An antenna mast on a boat's foredeck has a hoop that leans forward. One of these parts on each side keeps it from tipping fore and aft.

Datum: the centre of the part's lower end, in a foot plate 4 mm thick, 2.3 mm above the plate's underside.
- The foot has a 14.6 mm hole and is tilted about 22 degrees from level, falling forward and outboard with the deck.
- The hoop's leg is a 14 mm stainless tube. Its axis passes 51 mm aft of the datum and 123 mm above it, and leans forward 35 degrees from plumb.
- A 100 N pull on the antenna puts about 150 N of push or pull into each part, along the plumb line.
- The mast is painted as one piece.
- Salt water, sun and rough handling.
- The same part should serve both sides: 240 a year.

A straight strut would lean aft against the foot's tilt, some 39 degrees off square, and need a hole of at least 12.7 / cos 39° = 16 mm, not 14.6. I go plumb from the foot and then level into the leg, with one 90 degree bend. Everything lies in one plane, so one part fits both sides.

The offset costs bending: 150 N x 51 mm = 7.7 N m. A 12.7 x 1.5 mm tube has a section modulus of 133 mm³, which gives 58 MPa, against about 205 for 316.

The bend's radius is 26 mm at the centreline, twice the diameter, and leaves a short straight before the joint. The upper end is coped to the 14 mm leg, so the weld has a close gap all round. The lower end goes plumb into the tilted foot, whose hole is cut square to the plate. At the plate's top, 1.7 mm above the datum, the tube's axis lies 1.7 x tan 22.3° = 0.7 mm uphill of the datum, and its side reaches 12.7 / 2 / cos 22.3° + 0.7 = 7.6 mm. A 14.6 mm hole in the middle of the foot reaches only 7.3, and leaves filler to bridge about 1.6 mm on the downhill side. So I ask the foot's designer to move the hole 0.7 mm up the slope: 0.4 mm aft and 0.6 mm inboard of the middle. It then clears the tube by 0.4 mm uphill. On the downhill side the square end stops 0.7 mm above the plate, and filler has to bridge about 1 mm. Turned over, the same foot serves the other side. 316 welds to the hoop and stands salt where paint is chipped.

CAD program (build123d, mm):

```python
"""Bow brace."""

import math
from bisect import bisect
from build123d import *

SIDES = (-1, 1)  # starboard, port
UP = (Align.CENTER, Align.CENTER, Align.MIN)
CUT = Mode.SUBTRACT
CROWN = [(10, 337, 301, 272), (276, 350, 300, 282), (810, 362, 294, 318), (950, 370, 292, 328), (1060, 377, 282, 331), (1180, 374, 252, 326),
         (1260, 367, 222, 317), (1300, 355, 208, 309), (1350, 323, 192, 295), (1408, 286, 175, 275), (1450, 277, 166, 263), (1590, 246, 150, 226)]
DECK_X, DECK_Z, DECK_RISE = 62, 289, 3.35  # the flat of the deck passes through here and climbs forward
DECK_SLOPE = math.tan(math.radians(DECK_RISE))
STEP_X, STEP_SLOPE = 858, 0.5  # the foredeck steps up
RAMP_X, RAMP_Z, RAMP_RISE, RAMP_HALF, RAMP_TOP = 41, 222, 23, 152, 190  # the well between the stern corners
RAMP_SLOPE = math.tan(math.radians(RAMP_RISE))
COVER_WALL, BUTYL = 2.5, 0.5  # the bedding under it, as pressed
COVER_TOP = COVER_WALL + BUTYL
HOOP_D = 14
BRACE_D = 12.7
TUBE_WALL = 1.5
BRACE_R = 26
PLATE = 4  # feet and platforms
BAR_Z = 585
MASTS = {"bow": (1117, 1240, 1272, 180, 185, 467, 1338), "stern": (197, 118, 135, 214, 220, 470, 42)}


def deck_z(x):
    return DECK_Z + (x - DECK_X) * DECK_SLOPE


def on_deck(x, y, lift=0.0):
    """A place on the flat of the deck, its z along the deck's normal."""
    return Pos(x, y, deck_z(x)) * Rot(0, -DECK_RISE, 0) * Pos(0, 0, lift)


def fair(rows, x, level_start=False):
    """The row at x of a table of offsets, on curves that pass through the given rows and never overshoot them."""
    rates = [[(v - u) / (b[0] - a[0]) for u, v in zip(a, b)] for a, b in zip(rows, rows[1:])]
    first = [1] + [0] * (len(rows[0]) - 1) if level_start else rates[0]
    slopes = [first, *([2 * p * q / (p + q) if p * q > 0 else 0 for p, q in zip(a, b)] for a, b in zip(rates, rates[1:])), rates[-1]]
    k = min(max(bisect([r[0] for r in rows], x) - 1, 0), len(rows) - 2)
    h = rows[k + 1][0] - rows[k][0]
    t = (x - rows[k][0]) / h
    return [(1 + 2 * t) * (1 - t) ** 2 * a + t * (1 - t) ** 2 * h * p + t * t * (3 - 2 * t) * b + t * t * (t - 1) * h * q
            for a, b, p, q in zip(rows[k], rows[k + 1], slopes[k], slopes[k + 1])][1:]


def eased(corners, reaches):
    """A line through corners, each rounded over its reach: the start, three control points a corner, the end."""
    line = [corners[0]]
    for before, p, after, reach in zip(corners, corners[1:], corners[2:], reaches):
        a, b = (tuple(u + (v - u) * reach / math.dist(p, q) for u, v in zip(p, q)) for q in (before, after))
        line += [a, p, b]
    return line + [corners[-1]]


def mirrored(port):
    return [(-y, z) for y, z in reversed(port[1:])] + port[1:]


def height(line, y):
    """The height of an eased line at y."""
    k = min(max(bisect([p[0] for p in line], y) - 1, 0), len(line) - 2)
    if k % 3 == 0:
        (y0, z0), (y1, z1) = line[k:k + 2]
        return z0 + (z1 - z0) * (y - y0) / (y1 - y0)
    (y0, z0), (y1, z1), (y2, z2) = line[k - k % 3 + 1:k - k % 3 + 4]
    t = (y - y0) / (y1 - y0 + math.sqrt((y1 - y0) ** 2 + (y0 - 2 * y1 + y2) * (y - y0)))
    return (1 - t) ** 2 * z0 + 2 * t * (1 - t) * z1 + t * t * z2


def well_line(x):
    """The section of the well between the stern corners at x."""
    floor, deck = RAMP_Z + (x - RAMP_X) * RAMP_SLOPE, deck_z(x) - 2
    lip = (deck + floor + math.hypot(deck - floor, 8)) / 2
    return mirrored(eased([(0, floor), (RAMP_HALF, floor), (RAMP_TOP, lip), (RAMP_TOP + 60, lip + 12)], (22, 13)))


def roof_line(_=0):
    """The side view of the deck's flat and of the step up to the foredeck."""
    step = (STEP_X, deck_z(STEP_X))
    return eased([(0, deck_z(0)), step, (STEP_X + 130, step[1] + 130 * STEP_SLOPE), (1600, 420)], (14, 5))


def crown_z(x, y):
    top, half, shoulder = fair(CROWN, x)
    return top - (top - shoulder) * (y / half) ** 2


def top_z(x, y):
    return min(crown_z(x, y), height(roof_line(), x), height(well_line(x), y))


def normal_of(surface, x, y, step=1):
    return Vector(surface(x - step, y) - surface(x + step, y), surface(x, y - step) - surface(x, y + step), 2 * step).normalized()


def on_top(x, y, lift=0.0):
    """A place on the deck, its z along the normal there."""
    normal = normal_of(top_z, x, y)
    return Plane((x, y, top_z(x, y)), x_dir=(normal.Z, 0, -normal.X), z_dir=normal).offset(lift).location


HERE = Location()


def barrel(d, z0, z1, *places, mode=Mode.ADD):
    """A cylinder along the z of each place."""
    with Locations(*[place * Pos(0, 0, z0) for place in places or [HERE]]):
        Cylinder(d / 2, z1 - z0, align=UP, mode=mode)


def feet(mast, brace=False):
    """Where a mast's feet lie on the deck, x toward their screws."""
    x, y = MASTS[mast][brace], MASTS[mast][3]
    if mast == "bow":
        return [on_top(x, side * y, COVER_TOP) * Rot(0, 0, 0 if brace else 90) for side in SIDES]
    return [on_deck(x, side * y) * Rot(0, 0, 180 * brace) for side in SIDES]


def hoop_frame(mast):
    """A hoop's plane (x to port, y up its legs), its half width and its height in that plane."""
    start = (feet(mast)[1] * Pos(0, 0, PLATE)).position
    run = Vector(MASTS[mast][2] - start.X, 0, BAR_Z - start.Z)
    return Plane((start.X, 0, start.Z), x_dir=(0, 1, 0), z_dir=Vector(0, 1, 0).cross(run)), start.Y, run.length


def brace_frame(mast, side=1):
    """A brace's place (z up its leg, x toward the hoop), and in it the point and direction of the hoop's leg where they meet."""
    hoop, half, _ = hoop_frame(mast)
    foot = (feet(mast, True)[1] * Pos(0, 0, PLATE if mast == "stern" else 2.3)).position
    place = Pos(foot.X, side * half, foot.Z) * (Rot(0, -DECK_RISE, 0) if mast == "stern" else Rot(0, 0, 180))
    meet = hoop.from_local_coords((side * half, (MASTS[mast][5] - hoop.origin.Z) / hoop.y_dir.Z, 0))
    local = Plane(place).to_local_coords
    return place, local(meet), local(meet + hoop.y_dir) - local(meet)


mast = "bow"

_, meet, way = brace_frame(mast)
with BuildPart() as brace:
    with BuildLine(Plane.XZ) as centre_line:
        FilletPolyline((0, 0), (0, meet.Z), (meet.X, meet.Z), radius=BRACE_R)
    with BuildSketch():
        Circle(BRACE_D / 2)
        Circle(BRACE_D / 2 - TUBE_WALL, mode=CUT)
    sweep(path=centre_line.line)
    barrel(HOOP_D, -20, 20, Plane(meet, z_dir=way).location, mode=CUT)  # coped to the hoop

result = brace.part
```
